Design the front end of a servo motor's case, which carries the whole motor on a machine and holds its main bearing under 569 N radially and 15 Nm of reaction torque, hosed with water, 1,500 a year. From the mounting face rearward: an IEC FF115 flange with a 95 j6 pilot and four M8 screws put in from behind on a 115 mm circle; a shaft seal 35 mm across from −1.5 to 5.5; a circlip 29 mm across from 10.8 to 12, put on the shaft through the seal's seat; a bearing 52 mm across from 12 to 27, then an 80 mm keeper disc with three M4 screws on a 68 mm circle; and at 56 mm a housing 121 mm square with scalloped corners, bored 108.2 mm, 7 mm deep, with a 4.3 mm dowel hole at x 25, y 53.5. Four M5 screws clamp the case from this end at x −25, y 53.5 and each quarter turn, and the winding begins at 49 mm, 76 mm across, widening to 101 mm at 65 mm.

The shape has a hub, ribs and deep pockets, and 1,500 a year pays for a gravity die, so it is cast in A356 and turned from both sides.

The flange is 12 mm as cast and 11.2 mm at the spot-faced M8 seats. Behind each corner a pocket opens to the side, giving about 38 mm for the screw. The M5 heads sink into 10 mm counterbores, which keeps them below the mounting face.

The bearing's hub has a wall of about 6.5 mm. Its face is at 26.75 mm, turned 14.75 ± 0.05 mm from the floor of the bearing's seat, so an outer ring of full width stands 0.25 mm proud and the keeper grips it. A 6205 of normal class may be 0.12 mm narrower, and still stands at least 0.08 mm proud; with the face at 26.9 mm it would lie 0.02 mm below, loose under the keeper. Three ribs tie the screw bosses to the outer wall, and are bored to 80.3 mm to centre the keeper.

The rear spigot is 108.16 mm across and 6 mm long, with a groove for a 2 mm O-ring. Its mouth is flared to 103 mm to clear the winding. Grooves on the four sides add cooling surface.

CAD program (CadQuery, mm):

```python
"""Front bell."""

import math
import cadquery as cq

FRAME = 121
HALF = FRAME / 2
CORE_D = 116  # the round under the fins
GROOVES, GROOVE_PITCH, GROOVE_W, GROOVE_DRAFT = 7, 6, 3, 4
GROOVE_REACH = 7  # past the round under the outermost groove
GROOVE_ROOT_R = 0.8  # in the castings
FRONT_L = 56
DRAFT = 2
LEAD_IN = 0.5
FLANGE_T, FLANGE_BACK, FLANGE_R = 11.2, 12, 16  # thick at the screws' seats, and as cast round them
BOLT_CIRCLE, BOLT_HOLE = 115, 10
BOLT_SEAT, SEAT_ROOM = 16.5, 3  # for ISO 7089 M8 washers
PILOT_D, PILOT_H = 95, 3
RECESS_D, RECESS_DEPTH = 84, 1
TIE = (-25, 53.5)  # one of four, set like a pinwheel
TIE_HOLE, TIE_SINK_D, TIE_SINK = 5.5, 10, 10
DOWEL = (25, 53.5)
DOWEL_D = 4
DOWEL_SEAT = 7
RING_GROOVE_W = 2.7
RING_GROOVE_DEPTH = 1.6
REGISTER_D = 108.2
SPIGOT_L = 6
SPIGOT_PLAY = 0.04
SPIGOT_BORE, SPIGOT_FLARE = 100, 1.5
TAP_DRILL = {3: 2.5, 4: 3.3, 5: 4.2, 6: 5}
POCKET_AT, POCKET_R, POCKET_ROOT_R, COLLAR_AT = 31.5, 9, 1.5, 50
SEAM_BEVEL = 25  # degrees, on the pockets' walls where they meet the housing
GROOVES_AT, RUN_OUT, FRONT_RELIEF = 13.5, 30, 3
WEB_AT, BELL_BORE, FRONT_HUB_D, CAST_R = 6, 87, 65, 3
SEAL = (22, 35, 7)  # DIN 3760: shaft, outside, width
SEAL_AT = -1.5
SEAL_STOP_D = 32
SEAL_CHAMFER = 1
FRONT_BEARING, FRONT_BEARING_AT = (25, 52, 15, 33.6), 12  # 6205: bore, outside, width, inner ring
CLIP_ROOM_D, CLIP_ROOM_AT = 44, 8
HUB_FACE = FRONT_BEARING_AT + FRONT_BEARING[2] - 0.25  # +-0.05 from the bearing's floor: an outer ring 0.12 under its width still stands proud for the keeper to grip
KEEPER_D = 80
KEEPER_CIRCLE = 68
KEEPER_BOSS_D, KEEPER_TAP, RIB_W, RIB_H = 11, (4, 11, 14), 5, 23.5
KEEPER_PLAY = 0.3  # in its pilot, which is turned in the three ribs


def tan(degrees):
    return math.tan(math.radians(degrees))


def polar(r, degrees):
    return r * math.cos(math.radians(degrees)), r * math.sin(math.radians(degrees))


def turned(point, degrees):
    return polar(math.hypot(*point), math.degrees(math.atan2(point[1], point[0])) + degrees)


TIES = [turned(TIE, 90 * k) for k in range(4)]
BOLTS = [polar(BOLT_CIRCLE / 2, 45 + 90 * k) for k in range(4)]
KEEPER_SCREWS = [polar(KEEPER_CIRCLE / 2, 90 + 120 * k) for k in range(3)]


def revolved(points):
    """A half section of (radius, z) points, revolved about Z."""
    return cq.Workplane("XZ").polyline(points).close().revolve(360, (0, 0, 0), (0, 1, 0))


def cylinders(points, d, z, height):
    return cq.Workplane("XY", origin=(0, 0, z)).pushPoints(points).circle(d / 2).extrude(height)


def spigot_line(register, seam):
    """The outside of a spigot, from the seam to its tip, with the O-ring's groove and a lead-in."""
    r, root, land = (register - SPIGOT_PLAY) / 2, register / 2 - RING_GROOVE_DEPTH, (SPIGOT_L - RING_GROOVE_W) / 2
    line = [(r, 0), (r, land), (root, land), (root, SPIGOT_L - land), (r, SPIGOT_L - land), (r, SPIGOT_L - LEAD_IN), (r - LEAD_IN, SPIGOT_L)]
    return [(x, seam + z) for x, z in line]


def flare(tip):
    """The mouth of a bell's spigot, which is opened to clear the end turns."""
    throat = tip - SPIGOT_FLARE - LEAD_IN
    return revolved([(0, throat), (SPIGOT_BORE / 2 - LEAD_IN, throat), (SPIGOT_BORE / 2 + SPIGOT_FLARE, tip), (0, tip)])


def blind_hole(d, depth, thread=0, thread_depth=0, tip=140):
    """A drilled hole from z = 0 downward, ending in the drill's point, with its thread if it has one."""
    mouth = [(thread / 2, -thread_depth), (thread / 2, 0)] if thread else []
    return revolved([(0, 0), (0, -depth - d / 2 / tan(tip / 2)), (d / 2, -depth), (d / 2, -thread_depth), *mouth])


def tapped(thread, thread_depth, depth):
    return blind_hole(TAP_DRILL[thread], depth, thread, thread_depth)


def fin_grooves(start, end, relief, run_out):
    """The room between the fins of a bell's top side, and the relief where the fins stop short of a seam."""
    grooves = (
        cq.Sketch()
        .push([((k - (GROOVES - 1) / 2) * GROOVE_PITCH, HALF - GROOVE_REACH / 2) for k in range(GROOVES)])
        .trapezoid(GROOVE_W, GROOVE_REACH, 90 - GROOVE_DRAFT, angle=180)
        .reset()
        .circle(CORE_D / 2, mode="s")
        .reset()
        .vertices(cq.selectors.BoxSelector((-HALF, 0, -1), (HALF, HALF - 1, 1)))
        .fillet(GROOVE_ROOT_R)
    )
    seam_relief = (
        cq.Workplane("XZ", origin=(0, HALF, 0))
        .center(0, (relief + end) / 2)
        .rect((GROOVES - 1) * GROOVE_PITCH + GROOVE_W, end - relief)
        .extrude(GROOVE_REACH, taper=GROOVE_DRAFT)
    )
    ramp = (
        cq.Workplane("YZ")
        .polyline([
            (HALF + 1, start - tan(run_out)),
            (HALF - GROOVE_REACH, start + GROOVE_REACH * tan(run_out)),
            (HALF - GROOVE_REACH, start - tan(run_out)),
        ])
        .close()
        .extrude(HALF, both=True)
    )
    return (
        cq.Workplane("XY", origin=(0, 0, start))
        .placeSketch(grooves)
        .extrude(end - start)
        .union(seam_relief)
        .cut(ramp)
        .cut(cq.Workplane("XY").circle(CORE_D / 2).extrude(2 * end, both=True))
    )


def corner_pockets():
    """Pockets behind the corners, for the mounting screws; their floors and the flange's back are drafted."""
    deep = HALF - POCKET_AT
    first = (POCKET_AT, POCKET_AT + deep * tan(1))
    corner = (
        cq.Sketch()
        .polygon([first, (HALF, POCKET_AT), (HALF, HALF), (POCKET_AT, HALF), first])
        .vertices("<XY")
        .fillet(POCKET_R)
    )
    under_floor = (
        cq.Workplane("XZ")
        .polyline([(0, -1), (HALF + 1, -1), (HALF + 1, FLANGE_BACK - tan(1)), (0, FLANGE_BACK + HALF * tan(1))])
        .close()
        .extrude(FRAME, both=True)
    )
    bevel = (
        cq.Workplane("XY", origin=(0, 0, FRONT_L - FRONT_RELIEF))
        .placeSketch(corner)
        .extrude(FRONT_RELIEF, taper=-SEAM_BEVEL)
    )
    return (
        cq.Workplane("XY")
        .placeSketch(corner)
        .extrude(FRONT_L)
        .cut(under_floor)
        .faces("<Z")
        .edges("not(>X or >Y)")
        .fillet(POCKET_ROOT_R)
        .union(bevel)
        .mirror("XZ", union=True)
        .mirror("YZ", union=True)
    )


def front_bell_body():
    """The front bell's outside."""
    outline = cq.Sketch().rect(FRAME, FRAME).vertices().fillet(FLANGE_R)
    body = (
        cq.Workplane("XY", origin=(0, 0, FLANGE_BACK))
        .placeSketch(outline)
        .extrude(FRONT_L - FLANGE_BACK)
        .cut(corner_pockets())
    )
    # Round collar before the seam
    body = body.union(revolved([(0, COLLAR_AT - CORE_D / 2 * tan(3)), (CORE_D / 2, COLLAR_AT), (CORE_D / 2, FRONT_L), (0, FRONT_L)]))
    grooves = fin_grooves(GROOVES_AT, FRONT_L + 1, FRONT_L - FRONT_RELIEF, RUN_OUT)
    for k in range(4):
        body = body.cut(grooves.rotate((0, 0, 0), (0, 0, 1), 90 * k))
    flange = (
        cq.Workplane(cq.Plane((0, 0, FLANGE_BACK), (1, 0, 0), (0, 0, -1)))
        .placeSketch(outline)
        .extrude(FLANGE_BACK, taper=1.5)
    )
    return body.union(flange)


def front_bell_room():
    """The cast hollow round the bearing hub, with the keeper's three bosses and their ribs."""
    hub, wall, tip = FRONT_HUB_D / 2, BELL_BORE / 2, FRONT_L + SPIGOT_L
    points = [(0, HUB_FACE), (hub, HUB_FACE), (hub + (HUB_FACE - WEB_AT) * tan(DRAFT), WEB_AT), (wall, WEB_AT),
              (wall + (FRONT_L - 3 - WEB_AT) * tan(DRAFT), FRONT_L - 3), (SPIGOT_BORE / 2 - SPIGOT_L * tan(DRAFT), FRONT_L),
              (SPIGOT_BORE / 2, tip), (0, tip)]
    section = (
        cq.Sketch()
        .polygon([*points, points[0]])
        .vertices(cq.selectors.BoxSelector((hub + 0.1, 0, -1), (HALF, tip - 1, 1)))
        .fillet(CAST_R)
    )
    bosses = (
        cq.Workplane("XY", origin=(0, 0, WEB_AT))
        .pushPoints(KEEPER_SCREWS)
        .circle(KEEPER_BOSS_D / 2 + (HUB_FACE - WEB_AT) * tan(DRAFT))
        .extrude(HUB_FACE - WEB_AT, taper=DRAFT)
    )
    ribs = (
        cq.Workplane("XY", origin=(0, 0, WEB_AT))
        .polarArray(wall, 90, 360, 3)
        .rect(2.5 * RIB_W, RIB_W + 2 * RIB_H * tan(DRAFT))
        .extrude(RIB_H, taper=DRAFT)
    )
    return (
        cq.Workplane("XZ")
        .placeSketch(section)
        .revolve(360, (0, 0, 0), (0, 1, 0))
        .cut(bosses)
        .cut(ribs)
    )


def front_bore_lines():
    """The recess and the seal's seat, from the front; the bearing's seat and the circlip's room, from the rear."""
    floor, seal, seat, stop = RECESS_DEPTH - PILOT_H, SEAL[1] / 2, FRONT_BEARING[1] / 2, SEAL_AT + SEAL[2]
    return ([(RECESS_D / 2, -PILOT_H), (RECESS_D / 2, floor), (seal + SEAL_CHAMFER, floor), (seal, floor + SEAL_CHAMFER), (seal, stop), (SEAL_STOP_D / 2, stop)],
            [(seat + LEAD_IN, HUB_FACE), (seat, HUB_FACE - LEAD_IN), (seat, FRONT_BEARING_AT), (CLIP_ROOM_D / 2, FRONT_BEARING_AT),
             (CLIP_ROOM_D / 2, CLIP_ROOM_AT), (SEAL_STOP_D / 2, CLIP_ROOM_AT)])


def keeper_pilot_line():
    """The three ribs stand above the hub's face, and are bored to centre the keeper."""
    pilot, top = (KEEPER_D + KEEPER_PLAY) / 2, WEB_AT + RIB_H
    return [(pilot + LEAD_IN, top), (pilot, top - LEAD_IN), (pilot, HUB_FACE), (KEEPER_CIRCLE / 2, HUB_FACE)]


from_front, from_rear = front_bore_lines()
bell = (
    front_bell_body()
    .union(revolved([(0, 0), (PILOT_D / 2, 0), (PILOT_D / 2, LEAD_IN - PILOT_H), (PILOT_D / 2 - LEAD_IN, -PILOT_H), (0, -PILOT_H)]))
    .union(revolved([(0, FRONT_L), *spigot_line(REGISTER_D, FRONT_L), (0, FRONT_L + SPIGOT_L)]))
    .cut(front_bell_room())
    .cut(revolved([(0, -PILOT_H), *from_front, *from_rear[::-1], (0, HUB_FACE)]))
    .cut(revolved([(KEEPER_CIRCLE / 2, WEB_AT + RIB_H), *keeper_pilot_line()]))
    .cut(flare(FRONT_L + SPIGOT_L))
    .cut(cylinders(BOLTS, BOLT_HOLE, 0, FLANGE_T))
    .cut(cylinders(BOLTS, BOLT_SEAT, FLANGE_T, SEAT_ROOM))
    .cut(cylinders(TIES, TIE_HOLE, 0, FRONT_L))
    .cut(cylinders(TIES, TIE_SINK_D, 0, TIE_SINK))
)
for x, y in KEEPER_SCREWS:
    bell = bell.cut(tapped(*KEEPER_TAP).translate((x, y, HUB_FACE)))
bell = bell.cut(blind_hole(DOWEL_D, DOWEL_SEAT + 1).translate((*DOWEL, FRONT_L)))

result = bell
```
